This part turns on a welding robot's waist and carries its arm. Datum is the waist reducer's output: a 40 mm pilot bore 6 deep, six M10 screws on a 76 mm circle, and a 10 mm dowel on that circle. The shoulder axis lies 185 mm forward and 313 up. Two drives face each other there, outputs 54 mm either side of the middle; their 136 mm cases seat 36 mm behind the outputs, with sixteen M6 on 148 mm. Round their inner ends swings the arm's hub, 144 mm wide and 180 across, from 50° back to 90° forward, with end stops 3° beyond, and in a slot of it a 190 mm crank with a 56 mm eye, and beside that a link rod's eye of the same size. Each drive peaks at 1,000 N m. A run-away hits a 25 mm stop pin, hung 147 mm behind the waist axis, with 36 kN. Motor leads pass up through it, from an open trough in the top of the base's drum, which is 345 mm across and ends 33 mm below the datum. A plate for the welding supplies hangs behind on two M6, and two M12 eyebolts lift the robot. 400 a year.

The 36 kN blow settles the material: ductile iron yields where grey iron may crack. The shape, a deck with two cheeks, is sand-cast on its side with cores under the deck and between the cheeks. The cheeks stand 148 mm apart, 2 mm clear of the hub on each side. They are hollowed from within to about 14 mm at their flat outer faces, and a 6 mm wall closes the upper part of each hollow into a duct for the motor's leads. A 12 mm cross web ties the cheeks at their foot only: it stands 59 mm above the deck on the crank's side, so that the eye swings over it, and 26 mm beside that; higher up it is only a rib in each cheek. A lug on one cheek carries the arm's two buffers. The stop pin's seat runs right through a boss in the deck, so that the pin can be driven out. Both drive pilots are finished in one set-up, 0.12 mm over the cases. The dowel gets a radial slot, as the 40 mm spigot already centres the casting.

CAD program (CadQuery, mm):

```python
"""Turret. The origin is the middle of the robot's foot, on the waist axis, 220 mm under the datum (WAIST_Z); forward is -y. The dog is the stop pin."""

import math
import cadquery as cq

SHOULDER_Y, SHOULDER_Z = -185, 533  # axes 2 and 3 from the middle of the foot
ARM_RANGE = (-50, 90)
OVERRUN = {"waist": 1, "shoulder": 3, "stretched": 2, "folded": 3}  # degrees from a limit to its buffer
STOCK = 2.5                         # machining stock on castings
DRAFT = 1.5
FIT = 0.03                          # play of a spigot, off the shaft or added to the bore
LEAD_IN = 0.5                       # chamfer at bores and shaft ends
PITCH = {3: 0.5, 4: 0.7, 5: 0.8, 6: 1.0, 8: 1.25, 10: 1.5, 12: 1.75, 16: 2.0}
BUFFER_H = 15
BUFFER_STUD = 8
DOWEL_PLAY, DOWEL_RUN = 0.04, 2     # across and along the radial slot of a dowel that clocks a piece about its spigot or its other dowel


def near(x): return cq.Plane((x, 0, 0), (0, -1, 0), (-1, 0, 0))


def far(x): return cq.Plane((x, 0, 0), (0, 1, 0), (1, 0, 0))


def front(u, w=0): return cq.Plane((0, -u, w), (1, 0, 0), (0, -1, 0))


def rear(u, w=0): return cq.Plane((0, -u, w), (-1, 0, 0), (0, 1, 0))


def above(z): return cq.Plane((0, 0, z), (1, 0, 0), (0, 0, 1))


def below(z): return cq.Plane((0, 0, z), (1, 0, 0), (0, 0, -1))


def side(s, x, y=0, z=0): return cq.Plane((s * x, y, z), (0, s, 0), (s, 0, 0))


def polar(r, angle): return r * math.cos(math.radians(angle)), r * math.sin(math.radians(angle))


def circle(pcd, count, start=0): return [polar(pcd / 2, start + 360 * k / count) for k in range(count)]


def grid(a, b, at=(0, 0)): return [(at[0] + i * a / 2, at[1] + j * b / 2) for i, j in ((-1, -1), (1, -1), (1, 1), (-1, 1))]


def radial(r, angle, z): return cq.Plane((*polar(r, angle), z), (0, 0, 1), (*polar(1, angle), 0))


def slant(x, at, angle): return cq.Plane((x, *at), (1, 0, 0), (0, *polar(1, angle)))


def spun(point, angle, about=(0, 0)):
    c, s = polar(1, angle)
    return about[0] + point[0] * c - point[1] * s, about[1] + point[0] * s + point[1] * c


class Holes:
    """Like holes in one face, whose normal points out of the metal."""

    def __init__(self, face, at, d, depth, kind="through"):
        self.face = face
        self.at = at
        self.d = d
        self.depth = depth
        self.kind = kind  # through, reamed, slot, tapped (blind) or tapped through


def dowel_slot(face, at, size): return Holes(face, at, size[0] + DOWEL_PLAY, size[1] / 2 + 1, "slot")


def buffer_tap(face): return Holes(face, [(0, 0)], 8, BUFFER_STUD + 2, "tapped")


def zero_mark(face): return Holes(face, [(0, 0)], 3, 0.5)  # two of them lie in line where their axis is at zero


RV_BODY = 136
RV_FLANGE = 159
RV_PILOT = 40
RV_BORE = RV_BODY + 0.12                                     # takes the reducer's case
RV_SEAT = 36
RV_BACK = 56
PILOT_H = 5
RV_RING = circle(148, 16, 11.25)
RV_BOLTS = circle(76, 6)
RV_DOWEL, RV_DOWEL_ANGLE = (10, 24), 30                      # pressed into the output between two of its screws
RV_DOWEL_AT = [spun(RV_BOLTS[0], RV_DOWEL_ANGLE)]
RV_KEEPERS = circle(148, 2)                                  # hold the case until its flange is on
RING_D = 180
SPIGOT = RV_PILOT - FIT
WAIST_Z = 220                                   # output face of the waist reducer
DOG_R = 147
DOG_Z = 214
DOG_SHANK = (25, 40)
WAIST_MARK = zero_mark(radial(172.5, 45, 197))  # on the skirt
SKIRT_D, SKIRT_Z, DECK_Z, CROWN_Z, SKIRT_R, SKIRT_WALL = 345, 188.5, 255, 263, 18, 7.5
OUTPUT_X = 54                                   # output faces of the shoulder reducers
CHEEK_IN, CHEEK_OUT, RING_X = 74, 107, OUTPUT_X + RV_BACK - 0.5
CHEEK = [(250, -151, 82, (156, -48), 62, 122), (436, -237, 106, (108, -222), -204, -20), (490, -262, 106, (108, -247), -230, -61), (556, -262, 106, (108, -247), -230, -111)]
CHEEK_POCKET = [(260, -137, 77.5, (137, -53), 26, 94), (434, -218, 91, (94, -205), -190, -38)]
POCKET_X = 93
DUCT_Z, DUCT_WALL = 340, 6                      # from here up, a wall shuts the motor's leads in the cheek, out of the crank's track
WEB_Y, WEB_T, WEB_SILL, WEB_TOP, WINDOW_X = -118, 12, 283, 434, (-3, 61)
WEB_STEP = 316                                  # 9 clear of the crank's tip and the rod's eye as they swing over it
DOOR_X, DOOR_Z, DOOR, DOOR_WINDOW = 155, 303, (126, 70), (84, 38)
DOOR_ROOM, DOOR_FLANGE = (102, 46), 14          # the hatch's boss is cored out behind its flange, to the thickness of the cheek's wall
OUTLET_Y = -56
OUTLET_Z = 418
OUTLET_D = 60
OUTLET_HOLE = 30
DECK_HOLE, DECK_HOLE_D = (44, 72), 48
DECK_VENT = Holes(above(CROWN_Z), [(0, 0)], 6, 10, "tapped")
VENT_WAY = Holes(below(WAIST_Z - PILOT_H), DECK_VENT.at, 5, CROWN_Z - DECK_VENT.depth - WAIST_Z + PILOT_H)
DOG_BOSS, DOG_BOSS_Y, DOG_SPOT = (96, 56), 140, 34
DOG_SEAT = Holes(below(DOG_Z), [(0, -DOG_R)], DOG_SHANK[0], DECK_Z + 1 - DOG_Z, "reamed")  # it goes through, so that the dog can be driven out
LIFT_Y, LIFT_TOP, LIFT_BOSS = -84, 560, 32       # for two eyebolts, over the centre of mass of the folded robot
LIFT_TAPS = Holes(above(LIFT_TOP), [(s * (CHEEK_IN + CHEEK_OUT) / 2, LIFT_Y) for s in (-1, 1)], 12, 24, "tapped")
SUPPLY_Y = 134
SUPPLY_Z = 318
SUPPLY_SIZE = (136, 88)
SUPPLY_RIB = (12, 284)
SUPPLY_BOLTS = [(-50, -46), (50, -46)]
SUPPLY_TAPS = Holes(rear(-SUPPLY_Y, SUPPLY_Z), SUPPLY_BOLTS, 6, SUPPLY_RIB[0], "tapped through")
TURRET_TAPS, TURRET_SLOT = Holes(below(WAIST_Z), RV_BOLTS, 10, 26, "tapped"), dowel_slot(below(WAIST_Z), RV_DOWEL_AT, RV_DOWEL)
CLIP_TAP = Holes(near(-CHEEK_OUT), [(64, 468)], 6, 12, "tapped")
CHEEK_TAPS = [Holes(side(s, OUTPUT_X + RV_SEAT, SHOULDER_Y, SHOULDER_Z), RV_RING, 6, OUTPUT_X + RV_SEAT - CHEEK_IN, "tapped through") for s in (-1, 1)]
CHEEK_KEEPERS = [Holes(h.face, RV_KEEPERS, 5, h.depth, h.kind) for h in CHEEK_TAPS]
DOOR_TAPS = [Holes(side(s, DOOR_X, 0, DOOR_Z), grid(108, 52), 5, 8, "tapped") for s in (-1, 1)]
OUTLET_TAPS = [Holes(side(s, RING_X, OUTLET_Y, OUTLET_Z), [(-22, 0), (22, 0)], 5, 8, "tapped") for s in (-1, 1)]
OUTLET_HOLES = [Holes(side(s, RING_X, OUTLET_Y, OUTLET_Z), [(0, 0)], OUTLET_HOLE, RING_X - POCKET_X) for s in (-1, 1)]
WEB_TAPS = Holes(front(-WEB_Y), [(-39, 286), (-39, 274), (15, 272)], 5, WEB_T, "tapped through")
ARM_REAR = 47
SLOT_FAR = 8
SLOT_WIDE = 36
AXIS_2 = (SHOULDER_Y, SHOULDER_Z)
NOTCH_ANGLE = -136
LUG_CLEAR = 94
FORWARD, BACKWARD = NOTCH_ANGLE + ARM_RANGE[1] + OVERRUN["shoulder"], ARM_RANGE[0] - OVERRUN["shoulder"]
FINGER_X, FINGER_R, LUG_R, BACK_SEAT = (SLOT_FAR, SLOT_WIDE - 3), 65, 126, ARM_REAR + BUFFER_H
FINGER = [spun(p, FORWARD, AXIS_2) for p in ((FINGER_R, BUFFER_H), (LUG_R, BUFFER_H), (LUG_R, 58), (84, 46), (FINGER_R, 37))]
LUG_TOP = [spun((BACK_SEAT, z), BACKWARD, AXIS_2) for z in (LUG_R + 6, 40)]
STOP_LUG = [*FINGER[:2], (LUG_TOP[0][0], FINGER[2][1]), *LUG_TOP]
LUG_BEVEL = 12
LEAD_CLIP_TAP = Holes(rear(-LUG_TOP[0][0]), [(-72, 500)], 6, 12, "tapped")
SHOULDER_SEATS = [buffer_tap(slant(sum(FINGER_X) / 2, spun((FINGER_R + 13, BUFFER_H), FORWARD, AXIS_2), FORWARD - 90)), buffer_tap(slant(FINGER_X[1] + 14, spun((BACK_SEAT, LUG_R - 14), BACKWARD, AXIS_2), BACKWARD + 180))]
SHOULDER_MARK = zero_mark(slant(CHEEK_IN + 6, spun((90.8, 0), 30, AXIS_2), 30))


def shifted(on, at): return cq.Plane(on.toWorldCoords(at), on.xDir, on.zDir)


def lathe(outside, inside=(), on=above(0)):
    """A round piece about the normal of a plane, from the diameters and heights of its half section."""
    inside = inside or [(0, outside[0][1]), (0, outside[-1][1])]
    section = [(d / 2, z) for d, z in (*outside, *inside[::-1])]
    return cq.Workplane(cq.Plane(on.origin, on.xDir, -on.yDir)).polyline(section).close().revolve(360, (0, 0, 0), (0, 1, 0))


def boss(on, d, length, at=(0, 0), taper=DRAFT):
    """A round boss that narrows along the plane's normal."""
    return lathe([(d, 0), (d - 2 * length * math.tan(math.radians(taper)), length)], on=shifted(on, at))


def block(on, size, length, r=0, at=(0, 0), taper=0):
    profile = cq.Sketch().rect(*size)
    if r:
        profile = profile.vertices().fillet(r).reset()
    return cq.Workplane(shifted(on, at)).placeSketch(profile).extrude(length, taper=taper)


def bore(on, d, depth, at=(0, 0), lead=0, over=STOCK + 1):
    """A bore or spot face, depth deep under the plane, cleared from over above it."""
    mouth = [(d, -lead), (d + 2 * lead, 0), (d + 2 * lead, over)] if lead else [(d, over)]
    return lathe([(d, -depth), *mouth], on=shifted(on, at))


def drill(body, *groups):
    """Cuts groups of holes. A blind thread has three pitches of core hole under it."""
    for h in groups:
        blind = h.kind == "tapped"
        depth = h.depth if blind else h.depth + 1.5
        mouths = cq.Workplane(h.face).workplane(offset=1).pushPoints(h.at)
        body = body.cut(mouths.circle(h.d / 2).extrude(-depth - 1))
        if blind:
            pitch = PITCH[h.d]
            body = body.cut(mouths.circle((h.d - pitch) / 2).extrude(-depth - 3 * pitch - 1))
    return body


def mill_slot(slot):
    """A dowel's slot lies along the radius of its face."""
    x, y = slot.at[0]
    return (
        cq.Workplane(shifted(slot.face, (x, y)))
        .slot2D(DOWEL_RUN + slot.d, slot.d, math.degrees(math.atan2(y, x)))
        .extrude(-slot.depth)
    )


def cheek_section(s, row, inner, outer):
    z, front_y, edge_x, crest, end_y, rear_y = row
    corners = [cq.Vector(s * x, y, z) for x, y in ((outer, end_y), (outer, rear_y - 1), (inner, rear_y), (inner, front_y), (edge_x, front_y + 1))]
    edges = [cq.Edge.makeLine(a, b) for a, b in zip(corners, corners[1:])]
    edges.append(cq.Edge.makeThreePointArc(corners[-1], cq.Vector(s * crest[0], crest[1], z), corners[0]))
    return cq.Wire.assembleEdges(edges)


def cheek(s, rows, outer):
    return cq.Workplane(obj=cq.Solid.makeLoft([cheek_section(s, row, CHEEK_IN, outer) for row in rows], True))


def stop_lug():
    x, y = FINGER_X[1], LUG_TOP[0][0]
    bevel = (
        cq.Workplane(above(FINGER[2][1] + 16))
        .polyline([(x, y), (x, y - LUG_BEVEL), (x + LUG_BEVEL, y)]).close()
        .extrude(80)
    )
    return (
        cq.Workplane(far(FINGER_X[1])).polyline(STOP_LUG).close().extrude(CHEEK_IN - FINGER_X[1])
        .cut(boss(far(FINGER_X[1]), 2 * LUG_CLEAR, CHEEK_IN - FINGER_X[1], AXIS_2, 0))
        .cut(bevel)
        .union(cq.Workplane(far(FINGER_X[0])).polyline(FINGER).close().extrude(FINGER_X[1] - FINGER_X[0]))
        .union(cq.Workplane(far(CHEEK_IN)).polyline(STOP_LUG).close().extrude(26, taper=DRAFT))
    )


def turret_outside():
    body = (
        cq.Workplane("XZ")
        .polyline([(0, SKIRT_Z - STOCK), (SKIRT_D / 2, SKIRT_Z - STOCK), (SKIRT_D / 2, DECK_Z - 1), (0, CROWN_Z)]).close()
        .revolve(360, (0, 0, 0), (0, 1, 0))
        .edges("%CIRCLE").edges(">Z").fillet(SKIRT_R)
    )
    for s in (-1, 1):
        body = (
            body.union(cheek(s, CHEEK, CHEEK_OUT))
            .union(boss(side(s, CHEEK_IN, SHOULDER_Y, SHOULDER_Z), RING_D + 2, RING_X + STOCK - CHEEK_IN))
            .union(block(side(s, CHEEK_IN, 0, DOOR_Z), (DOOR[0] + 5, DOOR[1] + 5), DOOR_X + STOCK - CHEEK_IN, 8, taper=DRAFT))
            .union(boss(side(s, CHEEK_IN + 20, OUTLET_Y, OUTLET_Z), OUTLET_D + 2, RING_X + STOCK - CHEEK_IN - 20))
            .union(block(side(s, CHEEK_IN, LIFT_Y - 4, LIFT_TOP - 35), (LIFT_BOSS + 8, 70.6), CHEEK_OUT - CHEEK_IN - 0.5, 2, taper=1.05))
        )
    web = (
        cq.Workplane(front(-WEB_Y))
        .polyline([
            (-CHEEK_IN, DECK_Z - 5), (CHEEK_IN, DECK_Z - 5), (CHEEK_IN, WEB_TOP), (WINDOW_X[1], WEB_TOP),
            (WINDOW_X[1], WEB_SILL), (WINDOW_X[0], WEB_SILL), (WINDOW_X[0], WEB_STEP), (-CHEEK_IN, WEB_STEP),
        ]).close()
        .extrude(-WEB_T)
        .edges("|Y").filter(lambda e: abs(e.Center().z - WEB_SILL) < 1).fillet(10)
    )
    return (
        body.union(stop_lug())
        .union(block(rear(-SUPPLY_Y, DECK_Z), (SUPPLY_SIZE[0] + 4, 2 * (SUPPLY_RIB[1] - DECK_Z)), -SUPPLY_RIB[0], 4))
        .union(web)
    )


def turret_under_room():
    """The skirt's inside, round the hub and the dog's boss."""
    inner = SKIRT_D - 2 * SKIRT_WALL
    hub = lathe([(RV_PILOT + 2 * STOCK, WAIST_Z - PILOT_H - STOCK), (RV_PILOT + 2 * STOCK, WAIST_Z - STOCK), (118, WAIST_Z - STOCK), (124, DECK_Z - 26), (150, DECK_Z - 16), (150, DECK_Z)])
    return (
        lathe([(inner, SKIRT_Z - STOCK), (inner, DOG_Z + 2), (inner - 7, DECK_Z - 26), (inner - 29, DECK_Z - 14)])
        .cut(hub)
        .cut(block(below(DECK_Z), DOG_BOSS, DECK_Z - DOG_Z - 1, 20, (0, -DOG_BOSS_Y)))
        .cut(boss(below(DOG_Z + 1), DOG_SPOT - 2, 1 + STOCK, DOG_SEAT.at[0]))
        .union(boss(above(WAIST_Z), DECK_HOLE_D, 46, DECK_HOLE, 0))
    )


def turret_cheek_room(s):
    body_d, flange_d, seat = RV_BODY - 2 * STOCK, RV_FLANGE + 1 - 2 * STOCK, OUTPUT_X + RV_SEAT + STOCK
    return (
        cheek(s, CHEEK_POCKET, POCKET_X)
        .cut(block(front(-WEB_Y), (400, 400), -WEB_T, at=(0, 300)))
        .cut(block(side(s, CHEEK_IN, WEB_Y + 100, DUCT_Z + 100), (200, 200), DUCT_WALL))
        .union(block(side(s, CHEEK_IN + 5, 0, DOOR_Z), DOOR_WINDOW, DOOR_X + STOCK - CHEEK_IN - 5, 10))
        .union(block(side(s, POCKET_X - 5, 0, DOOR_Z), DOOR_ROOM, DOOR_X - DOOR_FLANGE - POCKET_X + 5, 6))
        .union(lathe([(body_d, CHEEK_IN), (body_d, seat), (flange_d, seat), (flange_d, RING_X + STOCK)], on=side(s, 0, SHOULDER_Y, SHOULDER_Z)))
    )


turret = (
    turret_outside()
    .cut(turret_under_room())
    .cut(turret_cheek_room(-1))
    .cut(turret_cheek_room(1))
    .cut(bore(below(SKIRT_Z), 360, 0))
    .cut(bore(below(WAIST_Z - PILOT_H), 60, 0))
    .cut(bore(DOG_SEAT.face, DOG_SPOT, 0, DOG_SEAT.at[0]))
    .cut(lathe([(122, WAIST_Z - 10), (122, WAIST_Z)], [(SPIGOT - 1, WAIST_Z - 10), (SPIGOT - 1, WAIST_Z - PILOT_H), (SPIGOT, WAIST_Z - PILOT_H + LEAD_IN), (SPIGOT, WAIST_Z)]))
)
for s in (-1, 1):
    ring = side(s, RING_X, SHOULDER_Y, SHOULDER_Z)
    turret = (
        turret.cut(bore(ring, RING_D + 6, 0))
        .cut(bore(ring, RV_FLANGE + 1, RING_X - OUTPUT_X - RV_SEAT))
        .cut(bore(side(s, OUTPUT_X + RV_SEAT, SHOULDER_Y, SHOULDER_Z), RV_BORE, 20, lead=LEAD_IN))
        .cut(block(side(s, DOOR_X, 0, DOOR_Z), (DOOR[0] + 10, DOOR[1] + 6), 5))
        .cut(bore(side(s, RING_X, OUTLET_Y, OUTLET_Z), OUTLET_D + 6, 0))
    )
turret = turret.cut(mill_slot(TURRET_SLOT))
turret = drill(turret, TURRET_TAPS, VENT_WAY, *CHEEK_TAPS, *CHEEK_KEEPERS, *DOOR_TAPS, *OUTLET_HOLES, *OUTLET_TAPS)
turret = drill(turret, DOG_SEAT, DECK_VENT, WEB_TAPS, CLIP_TAP, LEAD_CLIP_TAP, LIFT_TAPS, SUPPLY_TAPS, *SHOULDER_SEATS, WAIST_MARK, SHOULDER_MARK)

result = turret
```
